- Closes a gripper's cylinder and stops its piston. Datum: housing seat z = 0, cylinder centre, front at -y.
- Cylinder: oval, 57 (x) x 38. The raised piston's skirt stops at z -3; its crown, 51.2 x 32.2, reaches z 2.2, an 18 mm centre pad z 4.
- Housing recess: 55.5 x 50, widened by a 63.5 x 44.5 oval. An adapter lies across it at z 6 and must seat on the housing.
- Adapter air holes, 3 mm, each with a 3 x 1.5 O-ring: (22, 5) feeds the cylinder, (23.3, -17) joins the housing hole at (24.5, -17).
- Housing hole (-24.5, -17) also feeds the cylinder. Both housing holes bring their own O-rings.
- M3 threads at (±17.4, ±21.7).
- A 4 mm switch passes upright at (-3.1, -22.7), the lead of a second one at x 3.1.
- 7 bar; piston arrives at 170 mm/s.

Seven bar on 1,856 mm² lifts with 1,300 N, or 325 N on each M3 screw. The cover seats metal to metal, and a 3 mm spigot does three jobs: it centres the cover, stops the piston and carries a radial O-ring. That seal keeps its squeeze even if the cover lifts slightly.

The plate is 5.9 mm thick, 0.1 mm below the adapter, so the adapter rests on the housing. Pockets open to front and rear sink the screw heads.

The left housing hole must reach the cylinder without cutting the seal groove. A 2.5 mm drilling passes over the groove, rising at 20°. The slant lets the drill in past the spigot's far rim and leaves 0.9 mm of wall. It needs a jig.

The right-hand line steps 1.2 mm inside the plate, from one hole to the other. A front recess of 14.4 x 4.7 mm clears the switch and the lead.

7075 is milled from both sides, cross drilled and anodised.

CAD program (CadQuery, mm):

```python
"""Cylinder cover."""

from math import cos, radians, sin, tan
import cadquery as cq

UP = (0, 0, 1)
DRILL_POINT = 140
M3_CLEAR = 3.4
LEAD = 0.3
AIR_D, FINE_AIR_D = 3, 2.5  # air passages
RING_GLAND = 1.2
RING_SEAT_D = 6.1
BODY_W = 50
SEAT_Z = 49
TOP_Z = 55
PORT_X = 24.5
PORT_DEPTH = 8
BORE_L = 57
BORE_W = 38
FEED_Y = -BODY_W / 2 + PORT_DEPTH
PISTON_Z = 38.6
PISTON_H = 14.4
PISTON_SKIRT = 7.4
RECESS_GAP = 0.5
PAD_D = 18
COVER_L, COVER_T = 55, 5.9
COVER_DROP = TOP_Z - SEAT_Z - COVER_T
COVER_RIM, COVER_BLEND, COVER_STEP, COVER_PLAY = 3, 5.5, 2.5, 0.05
COVER_SPIGOT = SEAT_Z - PISTON_Z - PISTON_SKIRT
COVER_SEAL_Z, COVER_SEAL_W, COVER_RECESS, PAD_GAP = -1.3, 1.8, 3, 0.3
PAD_RECESS = PISTON_Z + PISTON_H + PAD_GAP - SEAT_Z
COVER_SCREW_X = 17.4
COVER_SCREW_Y = 21.7
COVER_POCKET_W = 6.6
COVER_LUG = 2.4
INLET_B, JOG_Z = (23.3, FEED_Y), 2  # the right-hand line steps inward in the cover, which leaves its upper O-ring a full rim
CROSSING_Z, CROSSING_RISE = 1.4, 20  # a drilling over the spigot's seal joins the left housing hole to the cylinder; its slant takes the drill's chuck past the far rim
RISERS = [(-PORT_X, 4.2), (PORT_X, 3.4)]  # x and depth of the ways up from the left and right housing holes
RECESS_W, RECESS_DEPTH, RECESS_R = 14.4, 4.7, 3.2  # way for the sensor leads
SIDE_Y = 5
OUTLET_A = (22, SIDE_Y)


def crossing():
    """Mouth, direction and depth of the cover's slanted drilling, square to the recess's wall as seen from above."""
    centre, rise = cq.Vector((BORE_W - BORE_L) / 2, 0, CROSSING_Z), radians(CROSSING_RISE)
    out, wall = cq.Vector(-PORT_X, FEED_Y, CROSSING_Z) - centre, BORE_W / 2 - COVER_STEP
    return centre + out.normalized() * wall, out.normalized() * cos(rise) + cq.Vector(UP) * sin(rise), (out.Length - wall) / cos(rise)


def drill(spot, way, d, depth):
    """A drilled hole with its conical point."""
    spot, way = cq.Vector(spot), cq.Vector(way)
    tip = d / 2 / tan(radians(DRILL_POINT / 2))
    shank = cq.Workplane(obj=cq.Solid.makeCylinder(d / 2, depth, spot, way))
    return shank.union(cq.Workplane(obj=cq.Solid.makeCone(d / 2, 0, tip, spot + way * depth, way)))


def level(z):
    return cq.Workplane("XY", origin=(0, 0, z))


def oval(z, height, grow=0.0):
    """The cylinder bore, grown or shrunk all round."""
    return level(z).slot2D(BORE_L + 2 * grow, BORE_W + 2 * grow).extrude(height)


def cover_outline():
    """The cover's plate, with the way for the sensor leads."""
    recess = (
        level(0)
        .center(0, -BODY_W / 2)
        .rect(RECESS_W, 2 * RECESS_DEPTH)
        .extrude(COVER_T)
        .edges("|Z")
        .fillet(RECESS_R)
    )
    return (
        level(0)
        .rect(COVER_L, BODY_W)
        .extrude(COVER_T)
        .union(oval(0, COVER_T, COVER_RIM))
        .edges("|Z")
        .filter(lambda e: abs(e.Center().y) < BORE_W / 2)
        .fillet(COVER_BLEND)
        .cut(recess)
    )


def cover_pockets():
    return (
        level(COVER_LUG)
        .rarray(2 * COVER_SCREW_X, 2.25 * COVER_SCREW_Y, 2, 2)
        .slot2D(0.25 * COVER_SCREW_Y + COVER_POCKET_W, COVER_POCKET_W, 90)
        .extrude(COVER_T)
    )


mouth, way, depth = crossing()
inlets = [OUTLET_A, INLET_B]

spigot = oval(-COVER_SPIGOT, COVER_SPIGOT, -COVER_PLAY).faces("<Z").edges().chamfer(LEAD)
seal_z = COVER_SEAL_Z - COVER_SEAL_W / 2
seal = oval(seal_z, COVER_SEAL_W).cut(oval(seal_z, COVER_SEAL_W, -RING_GLAND))

cover = (
    cover_outline()
    .union(spigot)
    .cut(seal)
    .cut(oval(-COVER_SPIGOT, COVER_SPIGOT + COVER_RECESS, -COVER_STEP))
    .cut(level(0).circle(PAD_D / 2 + RECESS_GAP).extrude(PAD_RECESS))
    .cut(cover_pockets())
    .cut(level(0).rarray(2 * COVER_SCREW_X, 2 * COVER_SCREW_Y, 2, 2).circle(M3_CLEAR / 2).extrude(COVER_T))
)

# The adapter's two air lines, and the left housing hole's way to the cylinder
cover = (
    cover
    .cut(level(COVER_T).pushPoints(inlets).circle(RING_SEAT_D / 2).extrude(-(RING_GLAND - COVER_DROP)))
    .cut(level(COVER_T).pushPoints(inlets).circle(AIR_D / 2).extrude(-(COVER_T - JOG_Z)))
)
for x, height in RISERS:
    cover = cover.cut(drill((x, FEED_Y, 0), UP, AIR_D, height))
cover = cover.cut(drill(mouth - way, way, FINE_AIR_D, depth + 1))

result = cover
```
